- Job: a loader's lift cylinder pushes forward on a pin between two lugs. This part takes that push from the lugs to the two towers beside them.
- Datum: x from the machine's middle, y forward, z up from the floor.
- Towers: inner faces at x = ±158.
- Lugs: 12 mm plates from x = 33.5 to 45.5 each side, y = 1510 to 1630.
- Front wall of the chassis: inner face at y = 1630.
- Pin axis at y = 1550, z = 360; the cylinder's eye is 52 mm across and swings a few degrees.
- The cylinder's valve hangs down behind: keep everything behind y = 1490 free.
- Load: 70 kN at every full lift, forward and about 21° downward. The lugs stand on the chassis floor, which takes the downward part.
- Wet and muddy; 40 a year.

Most of the push is horizontal, so a flat plate lying that way carries it in shear. I use 12 mm S355, laser cut and welded between the towers.

It spans the full 316 mm and runs from y = 1497 to the front wall. Two slots, open at the front, slip over the lugs with 0.2 mm of play a side, and each lug can be welded along 120 mm. Beside a slot the mean shear is 35,000 N ÷ (120 × 12 mm) = 24 MPa.

The top face lies at z = 324. That is close under the pin, where the push enters, and still 10 mm below the cylinder's eye. The rear edge stops 7 mm short of the valve's space, which leaves an uncut strip of 13 mm behind the lugs to hold the plate together.

The part in CadQuery (millimetres):

```python
"""Base brace."""

import cadquery as cq

PLATE = 12
TOWER_X = 158
BELLY_T = 10
TUB_Y = (800, 1640)
FRONT_Y = TUB_Y[1] - BELLY_T
BRACE_Y, BRACE_Z = 1497, (312, 324)
LIFT_BASE = (1550, 360)
LUG_X = 33.5


def make_base_brace():
    """Carries the lift cylinder's push from its lugs to the towers."""
    thickness = BRACE_Z[1] - BRACE_Z[0]
    slot_y = LIFT_BASE[0] - 40 - WEB_PLAY
    slot_x = LUG_X + PLATE / 2
    slots = (
        cq.Workplane("XY", origin=(0, (slot_y + FRONT_Y) / 2, BRACE_Z[0]))
        .pushPoints([(-slot_x, 0), (slot_x, 0)])
        .rect(PLATE + 2 * WEB_PLAY, FRONT_Y - slot_y)
        .extrude(thickness)
    )
    return (
        cq.Workplane("XY", origin=(0, BRACE_Y, BRACE_Z[0]))
        .box(2 * TOWER_X, FRONT_Y - BRACE_Y, thickness, centered=(True, False, False))
        .cut(slots)
    )


WEB_PLAY = 0.2

result = make_base_brace()
```
